Three battery packs stand in a row in a drone, 13.1 kg each, and something has to keep them down. It must come off by hand when a pack is changed.

Take the middle of the row as datum. Four posts stand on its centre line at ±120 and ±360 mm, each 12 mm across with an M5 thread in its top. The packs between them end 3.5 mm below the posts' tops. A foam pad, squeezed by 1.5 mm, fills that gap and must stay squeezed.

Lifting straps on the packs leave 30 mm free on each side of the centre line. The outer shell is 30 mm above the posts at the row's ends. In the rebound of a hard landing each pack pushes up with 2 g, about 260 N. There are two rows in each aircraft, so 40 a year.

A straight bar across all four posts does the job. I make it from 6061 flat bar, 25 × 10 mm and 750 mm long, which passes between the straps and leaves room under the shell for screw heads.

Stiffness decides the thickness, because the foam has only 1.5 mm of squeeze to lose. Taken as a separate 240 mm span between two posts, the bar bends 0.3 mm under 260 N, and the stress is about 19 MPa. The pad therefore keeps its grip.

Four 5.5 mm holes match the posts and take M5 thumb screws, so no tool is needed and one bar frees three packs. The bar lands on the posts themselves, which set the pad's squeeze however hard the screws are turned. Sawing and a drilling jig are enough.

The model, in FreeCAD:

```python
"""Pack holder."""

import FreeCAD as App
import Part
from FreeCAD import Vector

PACK_PITCH = 240
RAIL_Y = tuple(k * PACK_PITCH / 2 for k in (-3, -1, 1, 3))
TRAY_L = 750
HOLDER_W = 25
HOLDER_T = 10
CLEAR = {3: 3.2, 4: 4.5, 5: 5.5, 6: 6.6, 8: 9, 10: 11}


def make_pack_holder():
    """Comes off by four thumb screws, and frees three packs."""
    bar = Part.makeBox(HOLDER_W, TRAY_L, HOLDER_T, Vector(-HOLDER_W / 2, -TRAY_L / 2, 0))
    holes = [Part.makeCylinder(CLEAR[5] / 2, HOLDER_T + 2, Vector(0, y, -1)) for y in RAIL_Y]
    return bar.cut(holes)


result = make_pack_holder()
Part.show(result)
```
